Each robot has two laser scanners, and each needs a mount on the floor plate: 100 mounts a year. The scan plane must be set level on assembly and stay so over floor joints, with shocks up to 5 g.

Datum: the scanner's axis and the floor plate's top.

- Scanner: 0.67 kg, body 90 mm wide, underside 59.7 mm up.
- Each flank has two M5 threads, 6 and 28 mm behind the axis, 67.7 mm up.
- Floor plate: two M5 threads, 17 mm behind the axis, 26 mm to each side.
- The front must stay open for the view, and the back for two cable plugs.
- At least 1.5 mm of adjustment up and down at each screw.
- -25 to 45 °C.

Threads on both flanks and an open front and back suggest a U. I cut a strip 42 mm wide from 4.76 mm S235 and bend it twice, to 91 ± 0.5 mm inside. At 90 mm, just the scanner's width, the scanner would have no play to slide in between the walls or to tilt sideways. The extra millimetre gives it that, and the screws then draw the walls in against the flanks.

The walls rise 79 mm from the floor plate, 11 mm past the screws. Each has two upright slots, 9.5 × 5.5 mm, which give about 2 mm each way. With four such points the scanner can be tilted lengthwise and sideways until its plane is level.

A 5 g shock on 0.67 kg is 33 N. The clamping of four M5 screws holds that by friction, and thick walls keep the setting from drifting.

Two Ø5.5 holes in the base fix it to the floor. They lie between the walls and are screwed down before the scanner goes in. The inside bend radius equals the plate's thickness.

The part in FreeCAD (millimetres):

```python
"""Scanner bracket. The scanner's axis is x = y = 0, and it looks along +x; z = 0 is the ground, 36.35 below the floor plate's top."""

import FreeCAD as App
import Part
from FreeCAD import Vector

CLEARANCE = 30
PLATE_5 = 4.76
PLATE_6 = 6.35
CLEAR = {3: 3.4, 4: 4.5, 5: 5.5, 6: 6.6, 8: 9, 10: 11, 12: 13.5}
FLOOR_TOP = CLEARANCE + PLATE_6
SLOT_Z0 = 131
SLOT_Z1 = 163
SCAN_Z = (SLOT_Z0 + SLOT_Z1) / 2  # the scan plane: the middle of the gap in the robot's covers that the scanner looks through
SCANNER_Z = SCAN_Z - 51
SCANNER_W = 90
SCANNER_PLAY = 1  # lets the scanner slide in and tilt; its screws then draw the walls in
SCANNER_SCREWS = [(x, SCANNER_Z + 8) for x in (-28, -6)]
SCANNER_SLOT, SCANNER_FOOT, SCANNER_FEET = 9.5, (-38, 4), [(-17, -26), (-17, 26)]  # slots level the scan plane


def u_block(width, floor, height, radius):
    """A block along the scanner's foot, with its two long lower edges rounded."""
    x0, x1 = SCANNER_FOOT
    block = Part.makeBox(x1 - x0, width, height - floor, Vector(x0, -width / 2, floor))
    edges = [
        e for e in block.Edges
        if abs(e.CenterOfMass.z - floor) < 0.01 and abs(abs(e.CenterOfMass.y) - width / 2) < 0.01
    ]
    return block.makeFillet(radius, edges)


def upright_slot(x, z, length, width):
    """A slot that is long in z and goes through both walls."""
    r = width / 2
    h = length / 2 - r
    y = -SCANNER_W
    a, b = Vector(x - r, y, z - h), Vector(x - r, y, z + h)
    c, d = Vector(x + r, y, z + h), Vector(x + r, y, z - h)
    wire = Part.Wire([
        Part.LineSegment(a, b).toShape(),
        Part.Arc(b, Vector(x, y, z + h + r), c).toShape(),
        Part.LineSegment(c, d).toShape(),
        Part.Arc(d, Vector(x, y, z - h - r), a).toShape(),
    ])
    return Part.Face(wire).extrude(Vector(0, 2 * SCANNER_W, 0))


inner_width = SCANNER_W + SCANNER_PLAY
top = SCANNER_SCREWS[0][1] + 11

outside = u_block(inner_width + 2 * PLATE_5, FLOOR_TOP, top, 2 * PLATE_5)
inside = u_block(inner_width, FLOOR_TOP + PLATE_5, top, PLATE_5)
bracket = outside.cut(inside)

for x, y in SCANNER_FEET:
    bracket = bracket.cut(Part.makeCylinder(CLEAR[5] / 2, PLATE_5 + 2, Vector(x, y, FLOOR_TOP - 1)))
for x, z in SCANNER_SCREWS:
    bracket = bracket.cut(upright_slot(x, z, SCANNER_SLOT, CLEAR[5]))

result = bracket
Part.show(result)
```
